A toy racing car needs a sloping hood over its nose that also ties its two side plates together. The plates are 2.5 mm thick, centred 22.25 mm either side of the middle, with top edges rising rearwards at 26°. Measured along that slope from a 2 mm screw in each edge, the edges carry the hood from 4.5 mm ahead to 27 mm behind. At the front end they step up by 2.5 mm, and ahead of that only the 42 mm between the plates is free. The floor lies 12.5 mm below the hood's top face at the screws, and the wheels, from 34 mm outwards, reach 9.6 mm above the floor. It sees only fingers, indoors. 30,000 are needed a year, and a child fits them.

Nothing but fingers loads this piece, so it can be a flat laser-cut board of 2.5 mm plywood, level with the step in the plates. The face grain runs across the car, from screw to screw.

The step locates it. The front part is 41.4 mm wide and drops between the plates with 0.3 mm a side, while two shoulders rest against the steps. A child slides it forward until it stops, and the 2.2 mm holes then stand over the screw slits. The front edge ends 21 mm ahead of the screws, where its underside is still 1 mm above the floor.

Beside the screws the board is 50 mm wide, which backs the whole of a 5 mm screw flange. Further back it spreads into two slotted ears, 71 mm across, about 7 mm higher than the tops of the wheels. The slashes and the central dart are there for looks.

CAD program (CadQuery, mm):

```python
"""Hood."""

import cadquery as cq

PLY = 2.5  # three-ply basswood modelling sheet
SLOT_PLAY = 0.3
SIDE_Y = 22.25  # middle of each side plate
SCREW_HOLE = 2.2
HOOD_STOP, HOOD_NOSE_Y = -4.5, SIDE_Y - PLY / 2 - SLOT_PLAY
HOOD_EDGE = [(-21, 17.5), (-17.5, HOOD_NOSE_Y), (HOOD_STOP, HOOD_NOSE_Y), (HOOD_STOP, 23.5), (-3, 25), (6.5, 25),
             (15, 35.5), (30, 35.5), (23.5, 0)]
HOOD_SLASH = [(-18.5, 10.8), (3.5, 13), (10, 22.3), (9.7, 22.5), (2.5, 16), (-18.5, 11.2)]
HOOD_EAR_SLOT = [(12.5, 25), (25, 25), (26.5, 31.5), (18, 31.5)]
HOOD_DART = [(1.5, 0), (14.5, 3.5), (18, 0)]


def both_halves(half):
    """The outline that is symmetric about y = 0, from the points of its right half."""
    return half + [(x, -y) for x, y in reversed(half) if y]


def pair(points):
    """A window of the right half, and its mirror image."""
    window = cq.Workplane("XY").polyline(points).close().extrude(PLY)
    return window.union(window.mirror("XZ"))


hood = (
    cq.Workplane("XY")
    .polyline(both_halves(HOOD_EDGE)).close()
    .extrude(PLY)
    .cut(pair(HOOD_SLASH))
    .cut(pair(HOOD_EAR_SLOT))
    .polyline(both_halves(HOOD_DART)).close()
    .cutBlind(PLY)
    .cut(
        cq.Workplane("XY")
        .pushPoints([(0, -SIDE_Y), (0, SIDE_Y)])
        .circle(SCREW_HOLE / 2)
        .extrude(PLY)
    )
)

result = hood
```
